A PVC hose of Shore A 85, 3 mm bore and 5 mm outside, is pushed by hand onto this connection on top of a photometer cell and must stay tight at 3 bar without a clamp. The connection stands on a flat, polished quartz-glass face, centred over a 1.5 mm bore. From that centre, the nearest edge of the face is 2.8 mm away, a second hose connection stands on a parallel axis at 6.5 mm, and there is 15 mm of height. The hand pushes with up to 30 N, pulls with 25 N and may tug the tip sideways with 10 N. The joint sees ethanol, bleach and, with the hose off, an autoclave at 121 °C. The yearly need is 2,000.

Clear quartz tube can be flame-welded to the quartz face and leaves no glue in the sample. It is shaped on a glass lathe: the root is gathered, and the mouth fire-polished to a 0.4 mm radius that leads the hose on.

The tube is 3.6 mm outside, so the hose stretches by 20% and seals by its own grip over 5.2 mm of straight seat. The bore is 1.6 mm, just over the one below, which leaves a 1 mm wall. A 25 N pull puts 25 / 8.17 mm² = 3.1 MPa in it.

The root swells to 5.5 mm, which stops the hose, and meets the face at 5.2 mm, which spreads the weld. Both stay inside the 2.8 mm to the edge. A 2.5 mm radius blends root into tube, because quartz breaks at sharp corners. Even so, 10 N at the tip of the 8.6 mm stub puts about 13 MPa in the neck. That is the weak point, to be tested.

The part in build123d (millimetres):

```python
"""Hose stub."""

from build123d import *

STUB_D = 3.6
STUB_BORE = 1.6
STUB_H = 8.6
WELD_D = 5.2
SWELL_D = 5.8  # over the corner, before it is rounded
SWELL_Z = 0.8
SWELL_R = 1
NECK_Z = 2.1
NECK_R = 2.5
LIP_R = 0.4  # fire-polished mouth, a lead-in for the hose
STUB_OUTSIDE = [(WELD_D / 2, 0), (SWELL_D / 2, SWELL_Z, SWELL_R), (STUB_D / 2, NECK_Z, NECK_R), (STUB_D / 2, STUB_H, LIP_R)]

with BuildPart() as stub:
    with BuildSketch(Plane.XZ) as section:
        Polygon(*[p[:2] for p in STUB_OUTSIDE], (STUB_BORE / 2, STUB_H), (STUB_BORE / 2, 0), align=None)
        for _, z, radius in STUB_OUTSIDE[1:]:
            fillet([v for v in section.vertices() if abs(v.Y - z) < 1e-6], radius)
    revolve(axis=Axis.Z)

result = stub.part
```
